A serving robot reads magnetic tape and cards on the floor. This part holds the readers at their height: a pair carries the tape sensor (160 g), a single one the card reader (90 g).

Measure from the base plate's underside, 121.65 mm above the floor. The plate has two M5 threads, 22 mm apart, 19 mm ahead of the sensor's rear face. For each of these parts, the sensor has two M4 threads in that rear face, also 22 mm apart and 13 mm above its own underside. That underside must hang 25 mm above the floor and be adjustable by a few millimetres, because sensors and floors vary.

Nothing here may disturb the tape's magnetic field. Expect knocks from door strips. 450 a year.

The field rules out ordinary steel sheet, so this is 1.9 mm aluminium 5052, laser-cut, bent once and tumbled.

It is an angle 40 mm wide, which leaves 9 mm beside each of the screw centres. The 30 mm foot points forward over the sensor. The leg drops 96.65 mm and ends level with the sensor's underside at mid-slot, so there it takes no ground clearance that the sensor hasn't taken already.

The M4 screws pass through upright slots, 14 mm long and 4.5 wide, which let the sensor move 4.75 mm up or down.

Strength is no issue. A jolt of 5 g on the 90 g card reader is 4.4 N at the slots, 84 mm down, and the bend sees 4.4 x 84/(40 x 1.9²/6) = 15 MPa.

CAD program (OpenSCAD, mm):

```openscad
// Sensor hanger.

$fn = 96;

SIDES = [1, -1];
CLEAR_4 = 4.5;  // ISO 273 clearance holes
CLEAR_5 = 5.5;
CHASSIS_T = 6.35;
CHASSIS_TOP = 128;
UNDER = CHASSIS_TOP - CHASSIS_T;
LIGHT_T = 1.9;
BEND_R = 2;
SENSOR_GAP = 25;
HANGER_W = 40;
HANGER_FOOT = 30;
HANGER_PITCH = 22;
HANGER_BOLT = 19;
HANGER_SLOT = 14;
SENSOR_SCREW_Z = 38;

t = LIGHT_T;
eps = 0.01;

function arc(centre, r, from, to, steps = $fn / 4) =
    [for (i = [0 : steps])
        let (a = from + (to - from) * i / steps)
        centre + r * [cos(a), sin(a)]];

// The section of the bent sheet: the foot along x, the leg down y.
module folded() {
    bend = [-BEND_R, -t - BEND_R];
    bottom = SENSOR_GAP - UNDER;
    polygon(concat(
        [[-HANGER_FOOT, -t]],
        arc(bend, BEND_R, 90, 0),
        [[0, bottom], [t, bottom]],
        arc(bend, BEND_R + t, 0, 90),
        [[-HANGER_FOOT, 0]]
    ));
}

// An upright slot, centred, with its overall length along y.
module slot(length, width) {
    hull()
        for (side = SIDES)
            translate([0, side * (length - width) / 2])
                circle(d = width);
}

difference() {
    rotate([90, 0, 90])
        linear_extrude(HANGER_W, center = true)
            folded();

    for (side = SIDES) {
        translate([side * HANGER_PITCH / 2, -HANGER_BOLT, -2 * t])
            cylinder(d = CLEAR_5, h = 2 * t + eps);

        // slots to set the gap over the tape
        translate([side * HANGER_PITCH / 2, t + eps, SENSOR_SCREW_Z - UNDER])
            rotate([90, 0, 0])
                linear_extrude(t + 2 * eps)
                    slot(HANGER_SLOT, CLEAR_4);
    }
}
```
